The travel drive of a gantry's bridge hangs behind the bridge beam, and your piece carries it.

Datum is the motor's vertical axis. The beam's flat rear face is 320 mm in front of it. The bevel reducer is a 180 mm cube, with four M12 threads in its top face on a 140 mm square; that face is 107 mm above the beam's underside. Two upright ribs, 10 thick, stand on top of your piece. They run back from the beam with their inner faces 105 mm to either side of the axis, and end 90 mm behind it.

Reducer, motor and half of the two cross shafts weigh 84 kg. Peak torque at the cross shafts is 335 N m, and it reverses. The shafts' couplings accept small errors of position only. One per robot, 12 a year.

The drive needs a stiff shelf, placed truly to the cross shafts. I use 15 mm S235 plate, laser-cut, welded to the beam and ribs. The four 13.5 mm screw holes are drilled after welding, so weld shrinkage doesn't shift the drive.

The shelf is 260 × 430 mm. Its width leaves 15 mm outside each rib for a fillet weld. Its depth covers the 320 mm to the beam and runs 110 mm past the motor's axis, 20 mm beyond the reducer.

At the beam, weight and torque add up to 84 × 9.81 × 0.32 + 335 = 600 N m. The plate alone would see 600,000 / (260 × 15²/6) = 62 MPa; the ribs take most of that and keep it from nodding when the torque reverses. The screw heads are 26 mm from the ribs, so a key fits.

The model, in CadQuery:

```python
"""Console. The X reducer hangs under it; its origin is on the motor's axis."""

import cadquery as cq

CLEAR = {4: 4.5, 5: 5.5, 6: 6.6, 8: 9, 10: 11, 12: 13.5, 16: 17.5, 20: 22, 24: 28}
PLATE = 15
BEAM = (200, 300, 8)
SHAFT_Y = 520
X_CUBE_SCREWS = [(x, y) for x in (-70, 70) for y in (-70, 70)]
CONSOLE = (260, 430)

console = (
    cq.Workplane("XY")
    .center(0, BEAM[0] + CONSOLE[1] / 2 - SHAFT_Y)
    .rect(*CONSOLE)
    .extrude(PLATE)
    .edges("|Z")
    .fillet(5)
    .faces(">Z")
    .workplane(origin=(0, 0, PLATE))
    .pushPoints(X_CUBE_SCREWS)
    .hole(CLEAR[12])
)

result = console
```
